Behind a drone's parachute launcher, thin cables drop from an electronics case to a plate below. A snagged cable could stop the parachute from opening, so this gap needs a guard.

- Datum: the centre of a 12 mm cable hole in the plate, with a grommet whose lip is 15 mm across.
- The case's underside is 32 mm above the plate. Its rear face lies 9.5 mm behind the datum.
- The gap is open to the rear and sides. In front, from 18.5 mm ahead of the datum, the launcher itself stands in the way.
- Two gussets under the case stand 46 mm apart.
- The plate is 2 mm thick, with 3.2 mm holes 14 mm to each side and 2.5 mm behind the datum, reached from below.
- It goes in from the rear after the launcher is mounted.
- Splashes and knocks only. 40 a year.

Plate and case already close the gap below and above, so the guard needs only three sides. It is a U-shaped wall, open at top, bottom and front, which slides in round the hanging cables. At 40 a year it is printed in PA12.

The wall is 1.6 mm thick and 38 mm wide outside, which leaves 4 mm to each gusset. It runs 27.5 mm forward from the case's rear face and stops 0.5 mm short of the launcher. At 31.6 mm high it passes under the case with 0.4 mm to spare. The rear corners have a 7 mm radius.

Two posts, 7.5 mm across and 10 mm high, stand over the plate's holes and merge with the side walls. Tapping screws come up into their 2.3 mm pilot holes. The posts stay clear of the grommet's lip, so the cables keep their path.

The model, in build123d:

```python
"""Release hood. The origin is on the plate's upper face, at the launcher's axis; the cable hole's centre is at y = -65.5, and -y is the rear."""

from functools import cache
from build123d import *

CASE_FRONT = -47
CASE_BACK = -75
CASE_LOW = 32
CASE_WALL = 1.6
HOOD_X, HOOD_SCREWS = 19, [(-14, -68), (14, -68)]
MIN = Align.MIN
MID = Align.CENTER
UP = (MID, MID, MIN)
CUT = Mode.SUBTRACT


def facing(at, way):
    """A place whose z points the given way."""
    return Location(Plane(at, z_dir=way))


def rod(at, way, d, length, mode=Mode.ADD):
    with Locations(facing(at, way)):
        Cylinder(d / 2, length, align=UP, mode=mode)


@cache
def make_release_hood():
    with BuildPart() as hood:
        for inset, mode in ((0, Mode.ADD), (CASE_WALL, CUT)):
            with BuildSketch() as plan:
                with Locations((0, CASE_BACK + inset)):
                    Rectangle(2 * (HOOD_X - inset), CASE_FRONT - CASE_BACK - 0.5 - inset, align=(MID, MIN))
                fillet(plan.vertices().group_by(Axis.Y)[0], 7 - inset)
            extrude(amount=CASE_LOW - 0.4, mode=mode)
        for x, y in HOOD_SCREWS:
            rod((x, y, 0), (0, 0, 1), 7.5, 10)
            rod((x, y, 0), (0, 0, 1), 2.3, 9, CUT)
    return hood.part


result = make_release_hood()
```
